Oil for a grapple's jaws has to cross an endless rotation. A 70 mm chromed spindle turns with the jaws and carries two lines; this part surrounds it and stays with the housing, which hangs on the excavator.

- Datum: the top of the housing's flange, on which the part stands. The spindle's ring grooves, 10 mm wide, are centred 42 and 72 mm above it. The spindle ends at 120 mm.
- Each line: 300 bar, 40 L/min, M20 x 1.5 port, with 34 mm seats for the fittings. The hoses leave at 55 degrees to either side of one direction.
- Rotary seals 70 x 80 x 5, guide bands 10 x 1.5, wiper 70 x 78 x 5.
- Four M8 screws from below on a 100 mm circle stop it from turning, with play so that it can follow the spindle. It carries no outside load.
- About 15 rpm; rain and dirt from above. One per grapple, 120 a year.

Two lines need three seals: one below, one between and one above. Their grooves start at 24, 54.5 and 85 mm, so each port opens between two of them. Guide bands at 6 and 94 mm keep the sleeve centred over nearly its whole length, and a wiper at the top keeps dirt out. That adds up to 116 mm.

The outside is 120 mm. Under 300 bar at the 80 mm groove roots, the hoop stress is 30 x (60² + 40²) / (60² - 40²) = 78 MPa. Ductile iron takes that, is pressure tight, and turns cleanly in deep grooves. The bore is 70.3 mm, so the iron stays clear of the chrome.

The part is turned from hollow bar. The ports are then spot-faced 3 mm deep, drilled and tapped on an index table. Four blind M8 threads, 18 mm deep, lie in the lower face.

CAD program (build123d, mm):

```python
"""Union sleeve."""

from math import cos, radians, sin
from build123d import *

def polar(radius, angle, centre=(0, 0)):
    return (centre[0] + radius * cos(radians(angle)), centre[1] + radius * sin(radians(angle)))


METRIC = {8: (1.25, 9, 13, 5.3, 8, 13), 10: (1.5, 11, 16, 6.4, 10, 16), 12: (1.75, 13.5, 18, 7.5, 13.3, 18), 16: (2, 17.5, 24, 10, 16.4, 24)}
BIG_PORT, SMALL_PORT, PORT_PITCH, STUD_L = 20, 16, 1.5, 12      # ISO 9974 ports for ISO 8434 12S (jaws) and 10L (rotation)
SPOT_FACE = {BIG_PORT: 34, SMALL_PORT: 28}
LEAD = 1                            # lead-in chamfer
OIL_D = 12
STRIP_T = 1.5
PISTON_STRIP_W = 10
WIPER_H = 4
WIPER_W = 5
FLANGE_TOP = 688
SPINDLE_D = 70
WAY_Z = (730, 760)
UNION_SEALS, UNION_SEAL_GROOVE, UNION_STRIPS, UNION_WIPER = (712, 742.5, 773), (80, 5), (694, 782), 796     # all lie in the sleeve and run on the chrome
SLEEVE_D = 120
SLEEVE_L = 116
SLEEVE_PLAY = 0.3
SLEEVE_PCD = 100
SLEEVE_PORT = 55
SPOT_DEEP = 3


def section(*points):
    """A half section (diameter, z) to revolve about Z."""
    with BuildSketch(Plane.XZ) as sketch:
        Polygon(*[(d / 2, z) for d, z in points], align=None)
    return sketch.sketch


def groove(d, root, start, width):
    return [(d, start), (root, start), (root, start + width), (d, start + width)]


def ends(d, length, lead=LEAD, start=0):
    """A round face with both its ends chamfered; a bore takes a negative lead."""
    return [(d - 2 * lead, start), (d, start + abs(lead)), (d, start + length - abs(lead)), (d - 2 * lead, start + length)]


def drilled(at, along, *steps):
    """The room of a hole from a point along a direction, in steps of (diameter, depth)."""
    with BuildPart(Plane(at, z_dir=along)) as room:
        for d, depth in steps:
            Cylinder(d / 2, depth, align=(Align.CENTER, Align.CENTER, Align.MIN))
    return room.part


def tapped(d, depth, pitch=None):
    """A blind thread and the drilling under it."""
    pitch = pitch or METRIC[d][0]
    return (d, depth), (d - pitch, depth + 3 * pitch)


UP = (0, 0, 1)


def circle_of(diameter, count, start=0):
    return [polar(diameter / 2, start + 360 * k / count) for k in range(count)]


def port(d, way, depth):
    """A port for a stud: its thread, the core under it, and the oil way."""
    return (d, STUD_L + 2.5), (d - PORT_PITCH, STUD_L + 5), (way, depth)


SLEEVE_PORTS = [((*polar(SLEEVE_D / 2 - SPOT_DEEP, side * SLEEVE_PORT), z - FLANGE_TOP), (*polar(-1, side * SLEEVE_PORT), 0)) for side, z in zip((-1, 1), WAY_Z)]
SLEEVE_PORT_STEPS = port(BIG_PORT, OIL_D, 26)
SLEEVE_SCREWS = circle_of(SLEEVE_PCD, 4)
SLEEVE_GROOVES = sorted([*[(UNION_SEAL_GROOVE[0], z, UNION_SEAL_GROOVE[1]) for z in UNION_SEALS], *[(SPINDLE_D + 2 * STRIP_T, z, PISTON_STRIP_W) for z in UNION_STRIPS],
                         (SPINDLE_D + 2 * WIPER_H, UNION_WIPER, WIPER_W)], key=lambda g: g[1])
SLEEVE_BORE = [*ends(SPINDLE_D + SLEEVE_PLAY, SLEEVE_L, -LEAD)[:2], *[p for root, z, w in SLEEVE_GROOVES for p in groove(SPINDLE_D + SLEEVE_PLAY, root, z - FLANGE_TOP, w)],
               *ends(SPINDLE_D + SLEEVE_PLAY, SLEEVE_L, -0.5)[2:]]

with BuildPart() as body:
    revolve(section(*ends(SLEEVE_D, SLEEVE_L), *SLEEVE_BORE[::-1]), Axis.Z)
    for at, along in SLEEVE_PORTS:
        add(drilled(at, -Vector(along), (SPOT_FACE[BIG_PORT], SPOT_DEEP)), mode=Mode.SUBTRACT)
        add(drilled(at, along, *SLEEVE_PORT_STEPS), mode=Mode.SUBTRACT)
    for p in SLEEVE_SCREWS:
        add(drilled((*p, 0), UP, *tapped(8, 18)), mode=Mode.SUBTRACT)

result = body.part
```
